A standing wheel axle must plug into the side of a robot's hull and come out again from outside. All distances are from the hull's outer face, positive outward. The 4 mm wall has a 30 mm hole and four M5 threads in closed-end nuts on a 50 mm circle, the first straight up. The axle is 24.98 mm in diameter, starts at −10 and has a 30 mm shoulder that must land at 17; two sunk flats for locking it face 30 degrees either side of straight down, centred at 8.5. The turning wheel has a nose of 48 mm diameter that begins at 18, with a seal inside it, and a hollow round the nose that leaves room up to 80 mm diameter and 26 mm out. The load is 1.1 kN upward at 50 mm and 13 N m of torque, in mud and spray, and motor heat must flow into the hull. Yearly need: 240.

Heat and a close bore both point to a solid aluminium piece, turned from 6061 bar. The 25 mm bore leaves the axle 0.02 mm of play, and a 29.9 mm pilot centres the boss in the wall.

The load's 55 N m puts about 0.55 kN on the worst M5 screw, which is modest. The screws go in from outside, with their heads sunk 5.5 mm so that they clear the turning nose at 18.

Two M8 set screws press on the flats from below and push the axle up against the bore. An O-ring groove in the bore lies inboard of them, so water that creeps along their threads stops there. A second groove in the back face seals the wall's hole.

The outside is 68 mm across and runs on to 25 mm as a 3 mm rim. It reaches over the wheel's nose without touching it and keeps mud off the seal. Drilling and tapping follow the turning.

The part in build123d (millimetres):

```python
"""Axle boss. x is up, z runs outward from the hull's outer face."""

import math
from build123d import *

BOSS_D, BOSS_L = 68, 25
PILOT_D = 29.9
PILOT_L = 10
BOSS_BORE = 25
BOSS_FLOOR, BOSS_RECESS = 17, 31  # the boss reaches over the wheel's nose and keeps mud from the seal
BOSS_PCD, BOSS_SEAT, BOSS_SEAT_D = 50, 11.5, 9.5  # four M5 screws, driven from outside
BOSS_GROOVE, BOSS_GROOVE_DEPTH = (16.6, 19.3), 1.5  # for O-ring 34 x 2
AXLE_GROOVE, AXLE_GROOVE_ROOT = (0.5, 2.5), 27.3  # in the boss, for O-ring 25 x 1.5
SET_D = 8
SET_Z = 8.5
SET_ANGLES = (150, 210)
CLEAR = {3: 3.4, 4: 4.5, 5: 5.5}
ON_BASE = (Align.CENTER, Align.CENTER, Align.MIN)


def polar(r, angle):
    return r * math.cos(math.radians(angle)), r * math.sin(math.radians(angle))


def radial(angle, r, z):
    """A place on a round piece, with z outward along a radius."""
    return Plane((*polar(r, angle), z), x_dir=(0, 0, 1), z_dir=(*polar(1, angle), 0))


BOSS_SCREWS = [polar(BOSS_PCD / 2, 90 * k) for k in range(4)]


def turned(*points):
    """Half section (radius, z) of a round piece."""
    with BuildSketch(Plane.XZ) as section:
        with BuildLine():
            Polyline(*points, close=True)
        make_face()
    return section.sketch


BOSS_OUTSIDE = [(PILOT_D / 2 - 0.5, -PILOT_L), (PILOT_D / 2, -PILOT_L + 1), (PILOT_D / 2, 0), (BOSS_D / 2 - 0.5, 0), (BOSS_D / 2, 0.5),
                (BOSS_D / 2, BOSS_L - 1), (BOSS_D / 2 - 1, BOSS_L)]
BOSS_INSIDE = [(BOSS_BORE / 2 + 0.5, -PILOT_L), (BOSS_BORE / 2, -PILOT_L + 0.5), (BOSS_BORE / 2, BOSS_FLOOR - 0.5), (BOSS_BORE / 2 + 0.5, BOSS_FLOOR),
               (BOSS_RECESS, BOSS_FLOOR), (BOSS_RECESS, BOSS_L)]


def ring(inner, outer, z0, z1):
    with BuildPart() as part:
        revolve(turned((inner, z0), (outer, z0), (outer, z1), (inner, z1)), Axis.Z)
    return part.part


with BuildPart() as boss:
    revolve(turned(*BOSS_OUTSIDE, *BOSS_INSIDE[::-1]), Axis.Z)
    add(ring(*BOSS_GROOVE, 0, BOSS_GROOVE_DEPTH), mode=Mode.SUBTRACT)
    add(ring(BOSS_BORE / 4, AXLE_GROOVE_ROOT / 2, *AXLE_GROOVE), mode=Mode.SUBTRACT)
    with Locations(*[(x, y, BOSS_FLOOR) for x, y in BOSS_SCREWS]):
        CounterBoreHole(CLEAR[5] / 2, BOSS_SEAT_D / 2, BOSS_FLOOR - BOSS_SEAT)
    with Locations(*[radial(angle, 0, SET_Z) for angle in SET_ANGLES]):
        Cylinder(SET_D / 2, BOSS_D, align=ON_BASE, mode=Mode.SUBTRACT)  # M8

result = boss.part
```
